The two halves of an inspection robot rock against each other on a crosswise pin. This part carries the pin's bearings on the left half's wall.

- Datum: the pin's axis, and the face that looks at the right half, z = 0. The wall is 3 mm thick and starts at z = 4. It has a 24 mm hole and four M4 clearance holes on a 33 mm circle, at 35°, 145°, 215° and 325°.
- The bearings are two flanged bushes for a 15 mm pin: 17 mm outside, barrel 8 mm long, flange 23 × 1 mm. Their flanges must lie 16.5 mm apart, facing outward.
- Two 5 mm stop pins on the other half reach in to z = 3, at radius 16.5 mm, 90° and 270°. They must allow 30° each way.
- Bending on the pin is 9.3 N m; torque at the stops is 5.5 N m.
- One a year, for dry, dusty floors.

Everything that matters here is concentric, so the housing is turned from 6061-T6 bar and bored for both bushes on one axis. It is then anodised with the fits masked.

A 42 × 4 mm flange fills the space in front of the wall. Behind it a boss of 23.94 mm locates in the wall's 24 mm hole and runs to z = 16.5, where the second bush flange bears. The bore is 16.98 mm, a light press for the bushes, and leaves a 3.5 mm wall. With 8.5 mm between bush centres, the bending puts 9300/8.5 = 1.1 kN on each.

The stops are two arc slots milled through the flange, 5.4 mm wide, whose ends meet the pins at 30°. Each pin presses with 5.5/(2 × 0.0165) = 167 N, about 11 MPa on its 3 mm of depth. Four M4 threads sit between the slots, with 2.6 mm of metal left.

CAD program (CadQuery, mm):

```python
"""Pivot housing."""

import math
import cadquery as cq

TWIST_LIMIT = 30
M4 = 4
GRIP = 0.02  # interference of the bushes in their bore
INNER_Y = 5
SPIGOT_PLAY = 0.06
BUSH_D = 17
BUSH_FLANGE_T = 1
PIVOT_FLANGE_D = 42
PIVOT_FLANGE_T = INNER_Y - BUSH_FLANGE_T
PIVOT_BOSS_D = 24
PIVOT_HOUSING_L = 16.5
PIVOT_CIRCLE_R, PIVOT_ANGLES = 16.5, (35, 145, 215, 325)
STOP_PIN_D = 5
STOP_SLOT_W = 5.4
STOP_ARC = TWIST_LIMIT - math.degrees((STOP_SLOT_W - STOP_PIN_D) / 2 / PIVOT_CIRCLE_R)


def polar(r, angle):
    """The point at a radius and an angle in degrees."""
    return r * math.cos(math.radians(angle)), r * math.sin(math.radians(angle))


PIVOT_HOLES = [polar(PIVOT_CIRCLE_R, a) for a in PIVOT_ANGLES]


def turned(outline):
    """Revolves an outline of (diameter, z) points about the z axis."""
    return cq.Workplane("XZ").polyline([(d / 2, z) for d, z in outline]).close().revolve(360, (0, 0, 0), (0, 1, 0))


def stop_slot(middle):
    """A round-ended slot along the pivot circle, through the flange."""
    inner, outer = PIVOT_CIRCLE_R - STOP_SLOT_W / 2, PIVOT_CIRCLE_R + STOP_SLOT_W / 2
    start, end = middle - STOP_ARC, middle + STOP_ARC
    return (
        cq.Workplane("XY")
        .moveTo(*polar(inner, start))
        .threePointArc(polar(inner, middle), polar(inner, end))
        .tangentArcPoint(polar(outer, end), relative=False)
        .threePointArc(polar(outer, middle), polar(outer, start))
        .tangentArcPoint(polar(inner, start), relative=False)
        .close()
        .extrude(PIVOT_FLANGE_T)
    )


boss, seat = PIVOT_BOSS_D - SPIGOT_PLAY, BUSH_D - GRIP
housing = turned([(seat + 2, 0), (PIVOT_FLANGE_D, 0), (PIVOT_FLANGE_D, PIVOT_FLANGE_T), (boss, PIVOT_FLANGE_T), (boss, PIVOT_HOUSING_L - 0.5),
                  (boss - 1, PIVOT_HOUSING_L), (seat + 2, PIVOT_HOUSING_L), (seat, PIVOT_HOUSING_L - 1), (seat, 1)])
housing = housing.cut(cq.Workplane("XY").pushPoints(PIVOT_HOLES).circle(M4 / 2).extrude(PIVOT_FLANGE_T))
for middle in (90, 270):
    housing = housing.cut(stop_slot(middle))

result = housing
```
